Dust and driven rain must stay out of a rover's electrical cabinet, to IP65, when its hinged door is locked; 20 cabinets are built a year. From the door's centre, the cabinet's opening ends in a 1.2 mm steel edge that runs round a rectangle of 381.6 × 496.6 mm and stands 6.8 mm from the door's inner face when shut. The door's inner face is flat over 415 × 526 mm, the edge may be a few millimetres out of place after welding and hinge wear, and one cam lock by hand has to close it.

A thin steel edge seals by sinking into something soft. One cam lock has to compress more than 1.7 m of seal, so the foam must be soft too. A 10 mm thickness in a 6.8 mm gap gives 3.2 mm of squeeze, about a third, and still leaves contact if the door sits a millimetre or two off.

The frame is 400 × 515 mm outside and 360 × 475 mm inside, so it is 20 mm wide. The steel edge meets it about 9 mm from the outside and 11 mm from the inside, which absorbs the welding and hinge errors. The outer edge stays at least 5 mm inside the door's flat face, so the foam doesn't ride up the bends.

It is laser-cut from sheet in one piece, with 8 mm outer and 4 mm inner corners. That avoids butt joints at the corners, where strip seals tend to leak, and needs no die. The frame is glued to the door.

CAD program (CadQuery, mm):

```python
"""Door gasket."""

import cadquery as cq

CAB_W = 420
CAB_H = 535
DOOR_GASKET_T = 10
DOOR_GASKET_W = 20


def block(w, h, start, end, r):
    return (
        cq.Workplane("XY")
        .workplane(offset=start)
        .rect(w, h)
        .extrude(end - start)
        .edges("|Z")
        .fillet(r)
    )


gasket = block(CAB_W - DOOR_GASKET_W, CAB_H - DOOR_GASKET_W, 0, DOOR_GASKET_T, 8).cut(
    block(CAB_W - 3 * DOOR_GASKET_W, CAB_H - 3 * DOOR_GASKET_W, 0, DOOR_GASKET_T, 4)
)

result = gasket
```
